- Lower pivot pin of a front derailleur: joins a swinging link to the cage and carries the return spring's sleeve.
- Datum: inside face of the cage's front ear, measuring rearward. The rear ear's inside face is at 22.5 mm; both ears are 1.5 mm steel.
- Holes: 2.6 mm in the front ear, 4 mm in the rear one.
- The link's lined bush, 4 mm bore, lies from 0.2 to 4.2 mm. The sleeve behind it has a bore of 4.2 mm or more.
- The ears must keep their distance, or the link binds.
- Load: about 200 N across the pin, close to the front ear. The link swings 33°.
- It goes in from the rear as the last piece of the linkage and is never taken out.
- Rain and salt. Annual need: 30,000.

A pin that is never removed can be riveted, which needs no thread and no clip. It is cold headed in stainless 304, and its journal is ground to 3.97 mm, for 0.03 mm of play in the bush.

The risk is that riveting squeezes the ears together. So the journal ends in a shoulder that bears on the front ear, and only a 2.5 mm shank passes through. The rivet, 3.8 mm across and 0.8 mm high, closes against that shoulder and swells the shank to fill its hole.

The journal is 24.2 mm long from head to shoulder. The rear ear's outer face is at 24.0 mm, so the 4.8 mm head stands 0.2 mm clear of it and can't pull it in.

The load sits next to the front ear, where the shank has 200 / 4.9 = 41 MPa in shear.

The model, in CadQuery:

```python
"""Inner pin, drawn as riveted.

z = 0 is under the head and the shank points down, which is forward on the bicycle. The brief's datum,
the front ear's inside face, is at z = -24.2, where the shoulder bears. REAR_EAR_X and FRONT_EAR_X are the
ears' inside faces, measured forward from a point 0.4 mm ahead of that datum.
"""

import cadquery as cq

PIN_D = 4
PLAY = 0.03
PIN_HEAD_D = 4.8
INNER_PIN_HEAD = 2.5
RIVET_SHANK = 2.5
RIVET_D = 3.8
RIVET_H = 0.8
SHEET = 1.5
EAR_PLAY = 0.2
REAR_EAR_X = -22.9
FRONT_EAR_X = -0.4

INNER_PIN_L = FRONT_EAR_X - (REAR_EAR_X - SHEET) + EAR_PLAY  # to the shoulder; the head stands clear, so riveting can't close the ears

length = INNER_PIN_L
head = INNER_PIN_HEAD
d = PIN_D - PLAY
lead = 0.4
rivet_round = 0.6
head_round = 0.4

# Riveting also swells the shank to fill the front ear
grip, r = length + SHEET, RIVET_SHANK / 2
bottom = -grip - RIVET_H

result = (
    cq.Workplane("XZ")
    .moveTo(0, bottom)
    .lineTo(RIVET_D / 2 - rivet_round, bottom)
    .tangentArcPoint((RIVET_D / 2, bottom + rivet_round), relative=False)
    .lineTo(RIVET_D / 2, -grip)
    .lineTo(r, -grip)
    .lineTo(r, -length)
    .lineTo(d / 2 - 0.15, -length)
    .lineTo(d / 2, lead - length)
    .lineTo(d / 2, 0)
    .lineTo(PIN_HEAD_D / 2, 0)
    .lineTo(PIN_HEAD_D / 2, head - head_round)
    .tangentArcPoint((PIN_HEAD_D / 2 - head_round, head), relative=False)
    .lineTo(0, head)
    .close()
    .revolve(360, (0, 0, 0), (0, 1, 0))
)
```
